We need a lever that lets a small solenoid release a robot joint's brake. Origin is the motor axis on the brake's base; z points up.

The plunger pushes down at x = -28 mm, y = 0. It travels 1 mm and ends at z = 14.5, with 6 N at the start and 7.5 N at the end. The brake plate must go down by 2.5 mm, until its top lies at z = 8, and then needs 1.5 N to stay there. You may press on it at x = 0, between y = 25.5 and 28.5 on both sides.

Two fixed ears at x = -42 take 2 mm pivot pins at z = 9; their inner faces are at y = ±10.8. The solenoid's 8 mm wide holding tab stands between them, at x = -34 to -35.5. A ratchet of 23.5 mm radius spins at z = 12 to 13.5. 3000 a year, indoors, dry.

From the pivots the plunger is 14 mm away and the plate's contact 42 mm, a ratio of 1:3. One millimetre of plunger gives 3 mm at the plate, enough for 2.5. The 7.5 N becomes 2.5 N against the 1.5 N needed.

The ratchet fills the middle, so the lever is a U that reaches round it. A 6 mm wide bridge lies under the plunger, 0.7 mm from the teeth. Its ends bend down into two arms at y = ±26 to 27.5, with small feet that press at x = 0 only, so the ratio stays put as the lever swings.

Two tails run back past the tab with 0.6 mm to spare and bend down 0.3 mm inside the ears. Their pivot holes are reamed in line to 2.04 mm, so the lever swings freely and both feet land together.

Such small forces need no strong steel. DC01 sheet of 1.5 mm is laser cut, takes the tight bends, and is zinc plated.

The part in FreeCAD (millimetres):

```python
"""Large brake lever."""

import math
import FreeCAD as App
import Part
from FreeCAD import Vector

PLAY = 0.02
RUNNING_GAP = 0.3
LEVER_SHEET = 1.5
BEND_RADIUS = 1.5
SLIDER_Z = 6
PIVOT_Z = 9
BRIDGE_Z = 13
EAR_WIDTH = 5
PIVOT_D = 2
LEVER_RATIO, LEVER_TAIL = 3, (4.6, 7.5)  # the lever's two tails, from and to y
EAR_ROOT = LEVER_TAIL[1] + LEVER_SHEET + RUNNING_GAP
SLIDER_SHEET = 2

hub = 15  # shaft radius at the ratchet
arm_y = hub + 11
solenoid_x = -hub - 13
pivot_x = solenoid_x * LEVER_RATIO / (LEVER_RATIO - 1)


def bent_section(x, start, z, sheet, height, radius=BEND_RADIUS):
    """Section of a flange that leaves a sheet at start and is bent up, or down if its height is below z."""
    way, up = math.copysign(1, start), math.copysign(1, height - z)
    outer = radius + sheet
    bend_z = z + up * outer

    def bend(r):
        d = r * math.sqrt(0.5)
        return Part.Arc(Vector(x, start, bend_z - up * r),
                        Vector(x, start + way * d, bend_z - up * d),
                        Vector(x, start + way * r, bend_z)).toShape()

    leg = Part.makePolygon([
        Vector(x, start + way * outer, bend_z),
        Vector(x, start + way * outer, height),
        Vector(x, start + way * radius, height),
        Vector(x, start + way * radius, bend_z),
    ])
    end = Part.makeLine(Vector(x, start, z + up * sheet), Vector(x, start, z))
    return Part.Face(Part.Wire([bend(outer)] + leg.Edges + [bend(radius), end]))


def bridge_span():
    return solenoid_x - 2.2, solenoid_x + 3.8


def lever_top():
    """The bridge under the plunger, and the tails that pass the solenoid's tab."""
    x0, x1 = bridge_span()
    half = arm_y - BEND_RADIUS
    tail_x = pivot_x - EAR_WIDTH / 2
    tail_width = LEVER_TAIL[1] - LEVER_TAIL[0]
    return [Part.makeBox(x1 - x0, 2 * half, LEVER_SHEET, Vector(x0, -half, BRIDGE_Z))] + [
        Part.makeBox(x0 - tail_x, tail_width, LEVER_SHEET, Vector(tail_x, y, BRIDGE_Z))
        for y in (LEVER_TAIL[0], -LEVER_TAIL[1])
    ]


def lever_arm():
    """Side view of a lever arm below its bend, as (x, z): shank and foot."""
    (x0, x1), top, foot = bridge_span(), BRIDGE_Z - BEND_RADIUS, SLIDER_Z + SLIDER_SHEET
    return [(x0, top - 0.2), (x0, foot + 0.8), (-2, foot + 0.8), (-0.6, foot), (0.6, foot), (2, foot + 0.8), (2, top - 0.6), (x1, top - 0.2)]


(x0, x1), root, top = bridge_span(), arm_y - BEND_RADIUS, BRIDGE_Z + LEVER_SHEET
parts = lever_top()
for side in (1, -1):
    ear = bent_section(pivot_x - EAR_WIDTH / 2, side * LEVER_TAIL[1], top, LEVER_SHEET, PIVOT_Z - EAR_WIDTH / 2)
    parts.append(ear.extrude(Vector(EAR_WIDTH, 0, 0)))
    flange = bent_section(x0, side * root, top, LEVER_SHEET, BRIDGE_Z - BEND_RADIUS - 1)
    parts.append(flange.extrude(Vector(x1 - x0, 0, 0)))
    points = [Vector(x, side * arm_y, z) for x, z in lever_arm()]
    arm = Part.Face(Part.makePolygon(points + points[:1]))
    parts.append(arm.extrude(Vector(0, side * LEVER_SHEET, 0)))
lever = parts[0].multiFuse(parts[1:]).removeSplitter()

# reamed in line
pivot = Part.makeCylinder(PIVOT_D / 2 + PLAY, 3 * EAR_ROOT, Vector(pivot_x, -1.5 * EAR_ROOT, PIVOT_Z), Vector(0, 1, 0))

result = lever.cut(pivot)
Part.show(result)
```
